This housing, 240 a year, holds the stator, front bearing and grease seal of a 400 W motor under an indoor cart, carries away its heat, and keeps out dust and splashes. From its rear face, the 60 mm stator lies at 10 to 46 mm with 55 mm windings 6 mm beyond each end, a 32 x 9 mm bearing at 53, a 25 x 5 mm seal at 63.5, a 1 mm thrust washer at 69, and the gearbox joint at 72, where an 80 mm gearbox enters with a 64 mm pilot 2 mm long and six M4 screws on a 70 mm circle. A rear shield enters with a 62 mm spigot 2 mm long and is held by three M3 and three M4 screws on the same circle; the peak torque is 3.8 N m, and the air gap to the rotor is only 0.5 mm.

A 0.5 mm air gap needs stator and bearing on one axis. The bores therefore step down from the rear, 62, 60.04, 57 and 31.98 mm, so that shield pilot, stator bore and bearing seat are turned in one chucking. The seal seat and the 64 mm gearbox recess, 3 mm deep for pilot and washer, follow from the other end.

I turn it from 6061-T6, which conducts heat well and leaves no joint between the stator's bore and the fins. The stator is bonded in; 3.8 N m over its 36 mm length is only 0.02 MPa of shear.

Outside it is 80 mm, to match the gearbox. Five grooves, 3 mm wide and 4 mm deep, add about half to the outer surface and leave 6 mm of wall over the stator. They lie between 20 and 47 mm from the rear face, because the tapped holes at both ends would otherwise break into them.

CAD program (FreeCAD, mm):

```python
"""Motor housing."""

import FreeCAD as App
import Part
from FreeCAD import Vector
from math import cos, radians, sin

UPRIGHT, UNDER = App.Rotation(), App.Rotation(Vector(1, 0, 0), 180)
PITCH = {3: 0.5, 4: 0.7, 5: 0.8, 6: 1, 8: 1.25, 10: 1.5}  # ISO metric coarse
LEAD, BREAK = 0.5, 0.3  # lead-in chamfer, and the break of an edge that a hand meets
SLIP = 0.04
PRESS = 0.02


def polar(r, angle):
    return r * cos(radians(angle)), r * sin(radians(angle))


def circle_of(d, count, start=0):
    return [polar(d / 2, start + k * 360 / count) for k in range(count)]


def spots(points, z=0, way=UPRIGHT):
    return [App.Placement(Vector(x, y, z), way) for x, y in points]


INNER_LEG_AT = 185
B6002 = (15, 32, 9)
FACE = 12
FLOAT = 0.25
SHIM_T = 0.5
CARRIER_T = 8
OUTPUT_T = 9
OUTPUT_HUB = 2
CASE_D, PILOT_D, PILOT_L, THRUST_T = 80, 64, 2, 1
BOLT_CIRCLE = 70
RING_HOLES = circle_of(BOLT_CIRCLE, 6, 30)
CASE_THREAD = 12
INNER_BEARING_AT = INNER_LEG_AT + PILOT_L
OUTPUT_AT = INNER_BEARING_AT - OUTPUT_HUB - OUTPUT_T
STAGE_L = FACE + 2 * FLOAT + SHIM_T
CARRIER_AT = OUTPUT_AT - STAGE_L - THRUST_T - CARRIER_T
RING_AT = CARRIER_AT - STAGE_L
STATOR_D = 60
STACK = 36
STACK_AT = 81
HOUSING_AT = 71
FRONT_BEARING_AT = 124
INPUT_SEAL = (15, 25, 5)
SEAL_SHOULDER = 22
INPUT_SEAL_AT = RING_AT - THRUST_T - LEAD - INPUT_SEAL[2]
HOUSING_L = RING_AT + PILOT_L - HOUSING_AT
FIN_GROOVE, FIN_DEPTH, FIN_Z = 3, 4, [20 + 6 * k for k in range(5)]
MOUTH_D = 62
SHIELD_THREAD = 10
SHIELD_HOLES = circle_of(BOLT_CIRCLE, 3, 90)
COVER_BOLTS = circle_of(BOLT_CIRCLE, 3, 30)


def revolved(outline):
    """The solid that a closed outline in the XZ plane sweeps about the Z axis."""
    face = Part.Face(Part.makePolygon(outline + outline[:1]))
    return face.revolve(Vector(0, 0, 0), Vector(0, 0, 1), 360)


def half_section(*points):
    """The half section of a turned piece through (diameter, z) points; a third number chamfers that corner."""
    spot, outline = [Vector(p[0] / 2, 0, p[1]) for p in points], []
    for k, p in enumerate(points):
        near = (spot[k - 1], spot[(k + 1) % len(spot)])
        outline += [spot[k] + (q - spot[k]).normalize() * p[2] for q in near] if len(p) > 2 else [spot[k]]
    return outline


def drill_depth(d, thread):
    return thread + 3 * PITCH[d]


def tapped(d, thread):
    """A blind tapped hole down from z = 0, with the tap drill's run-out."""
    core, depth = d - PITCH[d], drill_depth(d, thread)
    return revolved(half_section((0, 0), (d, 0), (d, -thread), (core, -thread), (core, -depth), (0, -depth)))


def make_motor_housing():
    stack_end, seat, floor = STACK_AT + STACK - HOUSING_AT, FRONT_BEARING_AT - HOUSING_AT, HOUSING_L - PILOT_L - THRUST_T
    fit, bond, back, seal = B6002[1] - PRESS, STATOR_D + SLIP, seat + B6002[2], INPUT_SEAL_AT - HOUSING_AT
    housing = revolved(half_section(
        (MOUTH_D, 0, LEAD), (CASE_D, 0, LEAD), (CASE_D, HOUSING_L, LEAD), (PILOT_D, HOUSING_L, LEAD), (PILOT_D, floor),
        (INPUT_SEAL[1], floor, LEAD), (INPUT_SEAL[1], seal), (SEAL_SHOULDER, seal), (SEAL_SHOULDER, back + LEAD), (28, back + LEAD), (28, back), (fit, back),
        (fit, seat, LEAD), (STATOR_D - 3, seat), (STATOR_D - 3, stack_end), (bond, stack_end), (bond, PILOT_L + 1, LEAD), (MOUTH_D, PILOT_L + 1)))
    groove = [(0, -BREAK), (0, FIN_GROOVE + BREAK), (-BREAK, FIN_GROOVE), (-FIN_DEPTH, FIN_GROOVE), (-FIN_DEPTH, 0), (-BREAK, 0)]
    for fin_z in FIN_Z:
        housing = housing.cut(revolved([Vector(CASE_D / 2 + x, 0, fin_z + z) for x, z in groove]))
    hole = tapped(4, CASE_THREAD)
    for spot in spots(RING_HOLES, HOUSING_L) + spots(COVER_BOLTS, 0, UNDER):
        housing = housing.cut(hole.transformed(spot.toMatrix()))
    hole = tapped(3, SHIELD_THREAD)
    for spot in spots(SHIELD_HOLES, 0, UNDER):
        housing = housing.cut(hole.transformed(spot.toMatrix()))
    return housing


result = make_motor_housing()
Part.show(result)
```
